An electrical connector block is screwed to a flat metal wall, and oily coolant must not get in between. Datum: middle of the block's lower edge.

- The block's outline has corners at (±21.2, 0), (±32.5, 11.3) and (±4.5, 39.3), rounded by 2.5. Inside a rim 0.8 wide lies a recess 0.8 deep for this part. The rim seats on the wall.
- The cavity to be sealed has corners at (±19, 3), (±22.5, 6.5), (±22.5, 16) and (±4, 35), rounded by 3.5.
- Two M3 screws pass at (±26, 10.6). Water can come down their holes too.
- IP67 when closed; 300 a year.

Oil and coolant call for nitrile rubber. The shape is flat and the number small, so a laser cuts it from sheet without a tool.

The recess is 0.8 deep and its rim seats metal on metal, so the sheet's thickness alone sets the squeeze: 1 mm gives 20 %, however hard the screws are pulled.

Squeezed rubber has to go somewhere. The outer edge therefore stays 0.3 mm inside the recess, while the inner edge follows the cavity.

The 3.4 mm screw holes decide the narrowest seal, since water can enter there. Between each hole and the cavity 1.8 mm of rubber is left; along the lower edge it is 1.9.

CAD program (CadQuery, mm):

```python
"""Block gasket."""

import cadquery as cq

BLOCK_OUTLINE = [(21.2, 0), (32.5, 11.3), (4.5, 39.3)]
BLOCK_R = 2.5
BLOCK_CAVITY = [(19, 3), (22.5, 6.5), (22.5, 16), (4, 35)]
BLOCK_CAVITY_R = 3.5
BLOCK_SCREWS = [(26, 10.6), (-26, 10.6)]
GASKET_T = 1
GASKET_ROOM = 0.3
REBATE_RIM = 0.8


def both_sides(half):
    return half + [(-x, y) for x, y in reversed(half)]


def block_outline(inset):
    return (
        cq.Workplane("XY")
        .polyline(both_sides(BLOCK_OUTLINE))
        .close()
        .offset2D(-inset)
        .extrude(GASKET_T)
        .edges("|Z")
        .fillet(BLOCK_R - inset)
    )


def block_cavity():
    return (
        cq.Workplane("XY")
        .polyline(both_sides(BLOCK_CAVITY))
        .close()
        .extrude(GASKET_T)
        .edges("|Z")
        .fillet(BLOCK_CAVITY_R)
    )


screws = cq.Workplane("XY").pushPoints(BLOCK_SCREWS).circle(1.7).extrude(GASKET_T)

result = block_outline(REBATE_RIM + GASKET_ROOM).cut(block_cavity()).cut(screws)
```
